Under the front edge of a bookshelf's bottom board, a strip has to fill the 20 mm down to the floor. Take x from the face of the left back and y from the face of the right back. The board's front edge is at y = 375, and a loaded upright 20 mm thick stands on the board from x = 0 to 160, centred on y = 353, with up to 500 N. At x = 265 the strip meets a curved piece 40 mm wide, whose outer face lies 2 mm behind the board's edge. The board is 20 mm thick, and its grain runs along y, so with the room's humidity it swells and shrinks by 1.1% along x. Nothing may scratch the floor. 1,500 a year are needed.

The strip lies across the board's grain, so glue or two tight screws would fight the board's movement. I use a beech strip, 262 × 40 × 20 mm, sawn, drilled and routed, with one fixed screw and one that slides.

The fixed screw is at x = 240, close to the curved piece, so that the joint on show opens very little. The other, at x = 104, has a countersunk slot with 5 mm of travel each way; the board moves 136 × 1.1% = 1.5 mm between them.

The strip starts at x = 3. When the board shrinks, it carries the strip toward the left back by up to 240 × 1.1% = 2.6 mm, which the gap takes.

Its 40 mm width runs from y = 333 to 373, in line with the curved piece and with 10 mm to spare on both sides of the upright. Screw heads sink 0.5 mm, clear of the floor.

CAD program (OpenSCAD, mm):

```openscad
/*
Front plinth. It lies across the bottom board's grain: one screw fixes it by the corner, the other sits in a slot.

x is measured from the left back. y = 0 is the strip's middle, 353 mm from the right back, and +y points toward that back.
z is up from mid-thickness, so the floor is at z = -10.
*/

$fn = 96;
eps = 0.01;

T = 20; // frames, boards, plinth and upright
BOARD_X = 365;
FRONT_R = 100;
PLINTH_W = 40;
PLINTH_GAP = 3; // the shadow line at the left back is room for the bottom board to shrink
FRONT_PLINTH_ENDS = [PLINTH_GAP, BOARD_X - FRONT_R]; // from the left back
FRONT_PLINTH_SCREWS = [104, 240];
SLOT_TRAVEL = 10; // 5 mm each way; the bottom board moves 1.5 mm between the two screws
SCREW_HOLE = 4.5;
SCREW_HEAD = 8;
HEAD_SUNK = 0.5; // keeps the heads off the floor and the walls
SINK_D = SCREW_HEAD + 2 * HEAD_SUNK;
SINK_DEPTH = (SINK_D - SCREW_HOLE) / 2;

// Countersunk clearance hole up from z = 0, drawn out along x into a slot by its travel.
module screw_hole(travel = 0) {
    hull()
        for (x = [-travel / 2, travel / 2])
            translate([x, 0, -eps])
                cylinder(h = T + 2 * eps, d = SCREW_HOLE);
    hull()
        for (x = [-travel / 2, travel / 2])
            translate([x, 0, -eps])
                cylinder(h = SINK_DEPTH + 2 * eps, r1 = SINK_D / 2 + eps, r2 = SCREW_HOLE / 2 - eps);
}

module plinth_strip(start, end) {
    translate([(start + end) / 2, 0, 0])
        cube([end - start, PLINTH_W, T], center = true);
}

difference() {
    plinth_strip(FRONT_PLINTH_ENDS[0], FRONT_PLINTH_ENDS[1]);
    translate([FRONT_PLINTH_SCREWS[1], 0, -T / 2])
        screw_hole();
    translate([FRONT_PLINTH_SCREWS[0], 0, -T / 2])
        screw_hole(SLOT_TRAVEL);
}
```
